Background: a tracked classroom robot needs its lidar above everything else and its depth camera in front. One part carries both. In mm, x is from the centre plane, y rearward from the sprocket axis, z up from the floor.

- Front support: top z 108.5, M3 threads at x ±30, y -0.5.
- Rear support: top z 145.5, M3 threads at x ±30, y 145.
- Lidar, 38.6 square, seated at z 147, centre y 86.5: M2.5 screws at (-8.5, 63.1), (-8.5, 109.9), (23.4, 86.5). Its lead leaves toward -x and goes down.
- Camera brackets seated at z 110: M3 screws at x ±19, y 26. The camera reaches z 138; its lead runs rearward at about z 129.
- Boards and leads below reach z 140 between y 80 and 160, and need air.
- Spare M3 fixings for users.
- A hand pressing down with 10 N anywhere.
- 2,000 a year.

The two seats differ by 37 mm in height, and a single sheet with two bends links them: shelf, screen at 66° and roof. It is 1.5 mm 5052, laser-cut, bent and anodised, with open sides for air.

A 48 x 15 window in the screen lets the camera's lead through. It leaves two legs of 10 mm, the weakest section. With 10 N near the window's top, the front screws take 6.54 N at 50.3 mm, or 329 N mm. One leg alone would carry that at 88 MPa, about half of yield.

The roof widens from 68 to 83 mm beside the lidar. A 12 x 4.5 slot at x -28 takes the lidar's lead down. Lidar and camera brackets screw into clinch nuts in 4.2 holes, as 1.5 mm is too thin to tap. The lidar's front hole, at y 63.1, sets the screen's slope. Two thicknesses plus the bend radius ask for 4.5 mm between its edge and the roof's bend; a screen at 61° would leave 1.2 mm, so bending would pull the hole out of round and its nut could work loose. At 66°, with the screen's foot at y 38, the gap is 5.1 mm. Ten 3.4 holes and four slots in the roof are left for users.

CAD program (build123d, mm):

```python
"""Canopy."""

import math
from build123d import *

SIDES = (1, -1)


def both_sides(*points):
    return [(side * x, *rest) for x, *rest in points for side in SIDES]


SHEET = 1.5
M3_CLEAR = 3.4
CLINCH_HOLE = 4.2
CANOPY_X, ROOF_X, SHELF_Z, ROOF_Z, CANOPY_SCREW_X = 34, 41.5, 110, 147, 30
SHELF_FRONT, SHELF_REAR, SCREEN_SLOPE, ROOF_REAR = -5, 38, 66, 150  # the slope keeps the roof's bend clear of the lidar's front nut
SILL = (SHELF_REAR, SHELF_Z - SHEET / 2)
EAVE = (SHELF_REAR + (ROOF_Z - SHELF_Z) / math.tan(math.radians(SCREEN_SLOPE)), ROOF_Z - SHEET / 2)
CANOPY_LINE = [(SHELF_FRONT, SILL[1]), SILL, EAVE, (ROOF_REAR, EAVE[1])]
ROOF_WIDENS, ROOF_NARROWS = (63, 72), 140
SCREEN_WINDOW, SCREEN_WINDOW_AT, WINDOW_CORNER = (48, 15), 25, 3.5
SCREEN_TRIANGLES = [[(22, 13), (22, 8), (27.5, 13)], [(30, 6.5), (30, 12), (24, 6.5)]]
ROOF_SPARES = both_sides((24.5, 67), (24.5, 105), (24.5, 125), (31.5, 125), (8, 125))
ROOF_SLOTS, ROOF_SLOT = both_sides((18, 115), (18, 135)), (18, M3_CLEAR)
LIDAR_SLOT_X, LIDAR_SLOT = 28, (12, 4.5)
SHELF_SLOT, SHELF_SLOT_Y = (12, 3), 10
FRONT_FEET, SHELF_SCREWS, ROOF_SCREWS, REAR_FEET = (both_sides((CANOPY_SCREW_X, y)) for y in (-16, -0.5, 145, 170))
CAMERA_SCREW_X = 19
BRACKET_SCREW_Y = 26
BRACKET_SCREWS = both_sides((CAMERA_SCREW_X, BRACKET_SCREW_Y))
LIDAR_Y = 86.5
LIDAR_EARS = [(-8.5, -23.4), (-8.5, 23.4), (23.4, 0)]
LIDAR_SCREWS = [(x, LIDAR_Y + y) for x, y in LIDAR_EARS]


def section(line, thickness):
    """A strip bent along its middle line, seen end-on."""
    points = [complex(*p) for p in line]
    ways = [(b - a) / abs(b - a) for a, b in zip(points, points[1:])]
    turns = list(zip(ways[:1] + ways, ways + ways[-1:]))
    mitres = [0.5j * thickness * (a + b) / (1 + (b / a).real) for a, b in turns]
    left, right = ([((p + side * m).real, (p + side * m).imag) for p, m in zip(points, mitres)] for side in SIDES)
    with BuildSketch() as strip:
        Polygon(*right, *reversed(left), align=None)
        for (a, b), *corners in list(zip(turns, left, right))[1:-1]:
            inside, outside = corners if (b / a).imag > 0 else corners[::-1]
            fillet(strip.vertices().sort_by_distance((*inside, 0))[0], thickness)
            fillet(strip.vertices().sort_by_distance((*outside, 0))[0], 2 * thickness)
    return strip.sketch


def facet(start, end):
    """The middle plane of a bent strip's flat; its y runs from start toward end."""
    return Plane((0, *start), x_dir=(1, 0, 0), z_dir=(0, start[1] - end[1], end[0] - start[0]))


def mirrored(outline, side):
    return [(side * x, y) for x, y in outline][::side]


with BuildPart() as canopy:
    extrude(Plane.YZ * section(CANOPY_LINE, SHEET), amount=ROOF_X, both=True)
    with BuildSketch() as plan:
        half = [(CANOPY_X, SHELF_FRONT), (CANOPY_X, ROOF_WIDENS[0]), (ROOF_X, ROOF_WIDENS[1]), (ROOF_X, ROOF_NARROWS), (CANOPY_X, ROOF_REAR)]
        Polygon(*half, *mirrored(half, -1), align=None)
        fillet(plan.vertices(), 2)
    extrude(amount=ROOF_Z, mode=Mode.INTERSECT)
    with BuildSketch(facet(SILL, EAVE)) as windows:
        with Locations((0, SCREEN_WINDOW_AT)):
            Rectangle(*SCREEN_WINDOW)
        chamfer(windows.vertices(), WINDOW_CORNER)
        for triangle in SCREEN_TRIANGLES:
            for side in SIDES:
                Polygon(*mirrored(triangle, side), align=None)
    extrude(amount=SHEET, both=True, mode=Mode.SUBTRACT)
    with BuildSketch(Plane.XY.offset(ROOF_Z)):
        with Locations(ROOF_SPARES + ROOF_SCREWS):
            Circle(M3_CLEAR / 2)
        with Locations(LIDAR_SCREWS):
            Circle(CLINCH_HOLE / 2)
        with Locations(ROOF_SLOTS):
            SlotOverall(*ROOF_SLOT)
        with Locations((-LIDAR_SLOT_X, LIDAR_Y)):
            SlotOverall(*LIDAR_SLOT, rotation=90)
    extrude(amount=-SHEET, mode=Mode.SUBTRACT)
    with BuildSketch(Plane.XY.offset(SHELF_Z)):
        with Locations(SHELF_SCREWS):
            Circle(M3_CLEAR / 2)
        with Locations(BRACKET_SCREWS):
            Circle(CLINCH_HOLE / 2)
        with Locations((0, SHELF_SLOT_Y)):
            SlotOverall(*SHELF_SLOT)
    extrude(amount=-SHEET, mode=Mode.SUBTRACT)

result = canopy.part
```
